- Job: fixed body of a planetary gearbox stage. It holds the output bearings, reacts the planets and bolts to the machine. 500 a year.
- Datum: joint face to the gearbox elbow, z = 0; z runs towards the output.
- Elbow side: a 99.98 mm spigot with O-ring enters 6.5 mm. Four M6 screws on a 110 mm circle, at ±30° and ±120° from the top, reach 13.5 mm in. A 4 mm dowel on the same circle, 60° to the right of the top as seen from the elbow, stands out 6 mm.
- Bearings: two outer rings, 100 × 16 mm, backs at z = 23.5 and 53.5, facing each other.
- Planets: three, 27 teeth, module 1.25, 20°, shift -0.3, 24 mm wide, centred at z = 38.5 on a 28.125 mm radius. They need 72 inner teeth.
- Lip seal 100 × 7 mm, outer face at z = 81.
- Machine: wall face at z = 60, 110 H7 bore, eight M5 evenly spaced on a 135 mm circle, the first 22.5° from the top, screwed from behind.
- Loads: 264 Nm on the teeth, 430 Nm tilt, 4,800 N axial. Wash-down outside, grease inside.

The teeth, both bearing seats and the mounting pilot must share one axis, so I make them in one piece. Quenched and tempered 42CrMo4 is strong enough for the teeth without later hardening, which would distort the seats. Each planet loads the ring with 264 / (3 × 0.045) = 1.96 kN.

It is turned from hollow bar. The teeth are 26 mm long, 1 mm past the planets at each end. They are broached straight through, with 94.5 mm reliefs beyond their 92.4 mm roots. The same reliefs leave shoulders about 2.7 mm high for the bearings' backs. The seats are ground to 99.98 mm for a press fit; spigot and seal get a plain 100 mm bore.

The 120 mm body leaves a 10 mm wall for the M6 threads and keeps clear of the M5 heads behind the collar. The collar is 145 mm across and 14 mm thick. The pilot is 21 mm long and tapers to 108 mm over its last 6 mm, to find the machine's bore. Nickel plating keeps off rust.

CAD program (FreeCAD, mm):

```python
"""Output housing."""

import FreeCAD as App
import Part
from FreeCAD import Vector
from math import acos, cos, degrees, pi, radians, sin, tan

EDGE = 0.5  # chamfer at the ends of the tooth tips
EDGE_BREAK = 0.3  # on edges that a hand meets
LEAD_IN = 1  # chamfer where the seal enters, and length of the taper into each bearing seat
UNDERCUT_W = 2
UNDERCUT = 0.3
SEAT_M6 = 0.02
M6 = 6
TAP_DRILL = {5: 4.2, 6: 5, 8: 6.8, 10: 9}
JOINT_CIRCLE = 110  # screws and dowel of the joint face
DOWEL_D = 4
DOWEL_PLAY = 0.1
DOWEL_HOLE_L = 8
OUTPUT_BEARING = (70, 100, 20, 16, 12, 7, 31)  # 32914, C = 70 kN: over 20,000 h at 600 rpm under the rated tilt
MODULE, PRESSURE_ANGLE = 1.25, 20  # spur teeth, since the ring is broached
RING_TEETH = 72
TOOTH_PLAY = 0.02  # off each tooth: 4.9 arcmin at the output
PLANET_SHIFT = -0.3
RING_TIP_D, RING_ROOT_D = MODULE * (RING_TEETH - 1.6 + 2 * PLANET_SHIFT), MODULE * (RING_TEETH + 2.5 + 2 * PLANET_SHIFT)
RING_W = 26
UPPER_SCREWS, LOWER_SCREWS = (30, -30), (120, -120)  # degrees from the top
HOUSING_DOWEL = 60
JOINT_THREAD_L, JOINT_DRILL_L = 16, 19
BODY_D, BODY_L = 120, 46
COLLAR_D, COLLAR_L = 145, 14
PILOT_D, PILOT_L, NOSE_D, NOSE_L = 110, 21, 108, 6  # 110 h7
COLLAR_HOLES, COLLAR_CIRCLE, COLLAR_HOLE_D = 8, 135, 5.5  # for M5
RING_AT, RING_RELIEF_D, RING_RELIEF_L = 25.5, 94.5, 2
COLLAR_FACE = BODY_L + COLLAR_L
HOUSING_L = COLLAR_FACE + PILOT_L
REAR_SHOULDER, FRONT_SHOULDER = RING_AT - RING_RELIEF_L, RING_AT + RING_W + RING_RELIEF_L
HOUSING_BORE_D, HOUSING_SEAT_D = OUTPUT_BEARING[1], OUTPUT_BEARING[1] - SEAT_M6  # H7 for spigot and seal, M6 for the bearings
REAR_SEAT_AT, FRONT_SEAT_END = REAR_SHOULDER - OUTPUT_BEARING[3], FRONT_SHOULDER + OUTPUT_BEARING[3]
HOUSING_OUTSIDE = [(BODY_D, 0, EDGE_BREAK), (BODY_D, BODY_L), (COLLAR_D, BODY_L, EDGE_BREAK), (COLLAR_D, COLLAR_FACE, EDGE_BREAK), (PILOT_D, COLLAR_FACE),
                   (PILOT_D, HOUSING_L - NOSE_L), (NOSE_D, HOUSING_L, EDGE_BREAK)]
HOUSING_INSIDE = [(HOUSING_BORE_D, 0, 0.8), (HOUSING_BORE_D, REAR_SEAT_AT - LEAD_IN), (HOUSING_SEAT_D, REAR_SEAT_AT), (HOUSING_SEAT_D, REAR_SHOULDER),
                  (RING_RELIEF_D, REAR_SHOULDER), (RING_RELIEF_D, RING_AT), (RING_TIP_D, RING_AT, EDGE), (RING_TIP_D, RING_AT + RING_W, EDGE), (RING_RELIEF_D, RING_AT + RING_W),
                  (RING_RELIEF_D, FRONT_SHOULDER), (HOUSING_SEAT_D, FRONT_SHOULDER), (HOUSING_SEAT_D, FRONT_SEAT_END), (HOUSING_BORE_D, FRONT_SEAT_END + LEAD_IN),
                  (HOUSING_BORE_D, HOUSING_L, LEAD_IN)]


def inner_groove(d, depth, z, width):
    """A square groove in a bore of diameter d, as (floor diameter, from z, to z)."""
    return d + 2 * depth, min(z, z + width), max(z, z + width)


HOUSING_GROOVES = [inner_groove(HOUSING_SEAT_D, UNDERCUT, REAR_SHOULDER, -UNDERCUT_W), inner_groove(HOUSING_SEAT_D, UNDERCUT, FRONT_SHOULDER, UNDERCUT_W)]


def polar(r, angle, z=0):
    return Vector(r * cos(radians(angle)), r * sin(radians(angle)), z)


def chamfered(corners):
    """A closed outline as points in the XZ plane, with its chamfers cut."""
    points, out = [Vector(c[0] / 2, 0, c[1]) for c in corners], []
    for k, (corner, point) in enumerate(zip(corners, points)):
        neighbours = points[k - 1], points[(k + 1) % len(points)]
        out += [point + (n - point).normalize() * corner[2] for n in neighbours] if len(corner) > 2 else [point]
    return out


def half_section(corners):
    """The face that a turned piece is revolved from."""
    points = chamfered(corners)
    return Part.Face(Part.makePolygon(points + [points[0]]))


def blind_hole(d, depth, drill_d, drill_depth):
    """A blind hole that goes up from z = 0: d to its depth, then the drill with its 118 degree point."""
    point = drill_depth + drill_d / 2 / tan(radians(59))
    section = half_section([(0, 0), (d, 0), (d, depth), (drill_d, depth), (drill_d, drill_depth), (0, point)])
    return section.revolve(Vector(0, 0, 0), Vector(0, 0, 1), 360)


def tapped_hole(d, depth, drill_depth):
    return blind_hole(d, depth, TAP_DRILL[d], drill_depth)


def reamed_hole(d, depth):
    return blind_hole(d, depth, round(d - 0.2, 1), depth + LEAD_IN)


def tooth_flank(teeth, shift, play, from_r, to_r, steps):
    """One involute flank as (radius, degrees from the tooth's middle); it is radial inside the base circle."""
    pitch_r = MODULE * teeth / 2
    base_r = pitch_r * cos(radians(PRESSURE_ANGLE))

    def involute(r):
        angle = acos(min(base_r / r, 1))
        return tan(angle) - angle

    half = (pi / 2 + 2 * shift * tan(radians(PRESSURE_ANGLE))) / teeth - play / 2 / pitch_r + involute(pitch_r)
    return [(r, degrees(half - involute(r))) for r in (from_r + (to_r - from_r) * k / steps for k in range(steps + 1))]


def spline(points):
    curve = Part.BSplineCurve()
    curve.interpolate(points)
    return curve.toShape()


def spur_outline(teeth, shift, play, flank_from, flank_to, root_r, tip_r, z):
    """Teeth with rounded roots, the first on +x."""
    flank, pitch = tooth_flank(teeth, shift, play, flank_from, flank_to, 6), 360 / teeth
    edges = []
    for middle in (k * pitch for k in range(teeth)):
        rising, falling = ([polar(r, middle + side * a, z) for r, a in flank] for side in (-1, 1))
        edges += [
            spline(rising),
            Part.Arc(rising[-1], polar(tip_r, middle, z), falling[-1]).toShape(),
            spline(falling[::-1]),
            Part.Arc(falling[0], polar(root_r, middle + pitch / 2, z), polar(flank[0][0], middle + pitch - flank[0][1], z)).toShape(),
        ]
    return Part.Face(Part.Wire(edges))


RING_FLANK = (RING_TIP_D / 2 - 0.1, RING_ROOT_D / 2 - 0.2 * MODULE)  # the broach clears the tips, which stay as bored

housing = half_section(HOUSING_OUTSIDE + HOUSING_INSIDE[::-1]).revolve(Vector(0, 0, 0), Vector(0, 0, 1), 360)
for floor, z0, z1 in HOUSING_GROOVES:
    housing = housing.cut(Part.makeCylinder(floor / 2, z1 - z0, Vector(0, 0, z0)))
housing = housing.removeSplitter()

# Ring teeth, and the holes of collar and joint face
gaps = spur_outline(RING_TEETH, PLANET_SHIFT, -TOOTH_PLAY, *RING_FLANK, RING_FLANK[0], RING_ROOT_D / 2, RING_AT)
housing = housing.cut(gaps.extrude(Vector(0, 0, RING_W)))
for k in range(COLLAR_HOLES):
    at = polar(COLLAR_CIRCLE / 2, (k + 0.5) * 360 / COLLAR_HOLES, BODY_L)
    housing = housing.cut(Part.makeCylinder(COLLAR_HOLE_D / 2, COLLAR_L, at))
for a in UPPER_SCREWS + LOWER_SCREWS:
    housing = housing.cut(tapped_hole(M6, JOINT_THREAD_L, JOINT_DRILL_L).translated(polar(JOINT_CIRCLE / 2, a)))
housing = housing.cut(reamed_hole(DOWEL_D + DOWEL_PLAY, DOWEL_HOLE_L).translated(polar(JOINT_CIRCLE / 2, HOUSING_DOWEL)))

result = housing
Part.show(result)
```
